- Closes the rear of a small instrument box on a robot's arch, and carries the signals for a person walking behind: one lamp on the left, one on the right, and a buzzer.
- Datum: the middle of the box's open side.
- The box is white printed nylon, 78 mm wide and 85 high, with 5 mm corners and 2.5 mm walls. Screw posts 8 mm across stand at (±34, ±37.5), for 2.9 mm tapping screws.
- Lamps and buzzer have M12 × 0.75 threads 12 mm long with 4 mm terminals behind them, bezels of 15 and 17 mm, and nuts 14 across flats, tightened from inside with a socket.
- A sensor board fills the lower half of the box, but stays 30 mm away from the lid.
- Dew, dust, light knocks.
- Quantity: one a year.

The lid is a flat plate, 78 × 85 mm with 5 mm corners, so it ends flush with the box. It is 2.5 mm thick, like the walls. Sheet would also do, but printing it in the same nylon batch as the box gives the same white surface and saves a set-up.

The lamps sit high and apart, at (±21, 22.5), so that left and right can be told from behind. That leaves over 7 mm between each nut and the box's wall or corner post, so the lid goes on with its units already fitted. The buzzer sits between and below them, at (0, 2.5), where its bezel clears both lamps'.

All three holes are 12.3 mm, for M12 threads. The units' tails reach 16 mm in from the lid's outer face and end well short of the sensor board.

Four 3.4 mm holes at the corners pass the 2.9 mm screws freely, so that they pull the lid down on the posts.

The part in build123d (millimetres):

```python
"""Compass lid, drawn where it sits on the robot: x runs across, z up, and the outer face looks to +y.

The datum, the middle of the box's open side, lies at (0, 86, 873.5).
"""

from build123d import *

CLEAR = {3: 3.4, 4: 4.5, 5: 5.5, 6: 6.6}
ARCH_Y = 26
TUBE_D = 20
BOX_W = 78
BOX_DEPTH = 50
BOX_Z = (831, 916)
BOX_WALL = 2.5
SIDE_LAMPS, BUZZER_AT = [(-21, 896), (21, 896)], (0, 876)


def at_y(y):
    """Sketch plane across y; its coordinates are x and z, and it faces -y."""
    return Plane.XZ.offset(-y)


def grid(us, vs):
    return [(u, v) for u in us for v in vs]


def both(size):
    return (-size, size)


def pad(plane, us, vs, radius, amount, mode=Mode.ADD):
    """A rectangle with round corners, extruded from the plane."""
    with BuildSketch(plane) as outline:
        with Locations((sum(us) / 2, sum(vs) / 2)):
            RectangleRounded(abs(us[1] - us[0]), abs(vs[1] - vs[0]), radius)
    extrude(outline.sketch, amount, dir=plane.z_dir, mode=mode)


def bosses(plane, points, diameter, amount, mode=Mode.ADD):
    with BuildSketch(plane) as circles:
        with Locations(*points):
            Circle(diameter / 2)
    extrude(circles.sketch, amount, dir=plane.z_dir, mode=mode)


def holes(plane, points, diameter, amount):
    bosses(plane, points, diameter, amount, Mode.SUBTRACT)


BOX_FRONT = ARCH_Y + TUBE_D / 2
BOX_BACK = BOX_FRONT + BOX_DEPTH
BOX_SCREWS = grid(both(BOX_W / 2 - 5), (BOX_Z[0] + 5, BOX_Z[1] - 5))

with BuildPart() as lid:
    pad(at_y(BOX_BACK), both(BOX_W / 2), BOX_Z, 5, -BOX_WALL)
    holes(at_y(BOX_BACK), BOX_SCREWS, CLEAR[3], -BOX_WALL)
    holes(at_y(BOX_BACK), [*SIDE_LAMPS, BUZZER_AT], 12.3, -BOX_WALL)

result = lid.part
```
